- Four clamps hang a drone's seed hopper from two 12 mm carbon rails; 40 a year.
- Datum: the rail's axis, z up.
- The hopper hangs on a vertical M3 × 50 bolt, 10.5 mm to the side of the rail. Its thread begins at z −42. Around it a 6 mm spacer stands on the hopper and ends at z −12, against the clamp.
- Under the bolt's head goes a washer 7 mm across and 0.5 mm thick.
- Each clamp carries 24 N in a hard landing.
- The rail must slide out with the clamp still on the hopper, and must not creep in flight.
- The tube's wall is only 1 mm, so the grip must be even.
- Dust and vibration.

The bolt and the rail are only 10.5 mm apart, so one small block has to be both collar and foot. Powder-printed PA12 gives that shape without set-ups, and is kind to thin carbon.

- The collar is 18 mm outside and 10 mm wide, with a 12.1 mm bore.
- The foot reaches down to z −12, square on the spacer. 2.7 mm of nylon remains between bolt hole and rail.
- The bolt's seat is at z 3.5. With the washer, the 50 mm bolt reaches z −46 and takes 4 mm of thread.
- A round recess of 7.6 mm lets the washer in beside the ear.
- The ear is 10 mm wide and rises to z 16. A 2.2 mm slit splits it down to the bore, and an M3 bolt at z 11.5 closes it.

The pinch bolt sits above the rail, apart from the hanging bolt, so slackening one leaves the other tight.

The model, in CadQuery:

```python
"""Rail clamp."""

import cadquery as cq

M3_CLEAR = 3.4
WASHER_SEAT_D = 7.6
CLAMP_PLAY = 0.1
SLIT = 2.2
RAIL_X = 77.5
RAIL_Z = 348
RAIL_D = 12
HANG_X = 88
CLAMP_W = 10
CLAMP_D = 18
CLAMP_SEAT = 3.5
CLAMP_EAR_W, CLAMP_BOLT_Z, CLAMP_TOP = 10, 11.5, 16  # with the pinch bolts slack the rails slide out, and the hopper comes off
BAND_Z = 306
HANG_SPACER_L = 30
CLAMP_FOOT_Z = BAND_Z + HANG_SPACER_L - RAIL_Z


def lead_ins(body, d, length, size):
    """Chamfers both mouths of a bore along y through the origin."""
    for side in (-1, 1):
        cone = cq.Solid.makeCone(
            d / 2 + size, d / 2, size,
            pnt=cq.Vector(0, side * length / 2, 0), dir=cq.Vector(0, -side, 0),
        )
        body = body.cut(cq.Workplane(obj=cone))
    return body


reach = HANG_X - RAIL_X
foot = (
    cq.Workplane("XZ")
    .polyline([(0, CLAMP_FOOT_Z), (reach + 4, CLAMP_FOOT_Z), (reach + 4, CLAMP_SEAT), (0, CLAMP_SEAT)])
    .close()
    .extrude(CLAMP_W / 2, both=True)
)
ear = (
    cq.Workplane("XY")
    .box(CLAMP_EAR_W, CLAMP_W, CLAMP_TOP, centered=(True, True, False))
    .edges("|Y")
    .fillet(1)
)
bore = cq.Workplane("XZ").circle((RAIL_D + CLAMP_PLAY) / 2).extrude(CLAMP_W, both=True)
slit = cq.Workplane("XY").box(SLIT, 2 * CLAMP_W, CLAMP_TOP + 1, centered=(True, True, False))

clamp = (
    cq.Workplane("XZ")
    .circle(CLAMP_D / 2)
    .extrude(CLAMP_W / 2, both=True)
    .union(foot)
    .union(ear)
    .cut(bore)
    .cut(slit)
)
clamp = lead_ins(clamp, RAIL_D, CLAMP_W, size=0.5)

seat = cq.Workplane("XY", origin=(reach, 0, CLAMP_SEAT))
clamp = clamp.cut(seat.circle(WASHER_SEAT_D / 2).extrude(CLAMP_D))
clamp = clamp.cut(seat.circle(M3_CLEAR / 2).extrude(CLAMP_D, both=True))

pinch_bolt = (
    cq.Workplane("YZ", origin=(0, 0, CLAMP_BOLT_Z))
    .circle(M3_CLEAR / 2)
    .extrude(CLAMP_EAR_W, both=True)
)
clamp = clamp.cut(pinch_bolt)

result = clamp
```
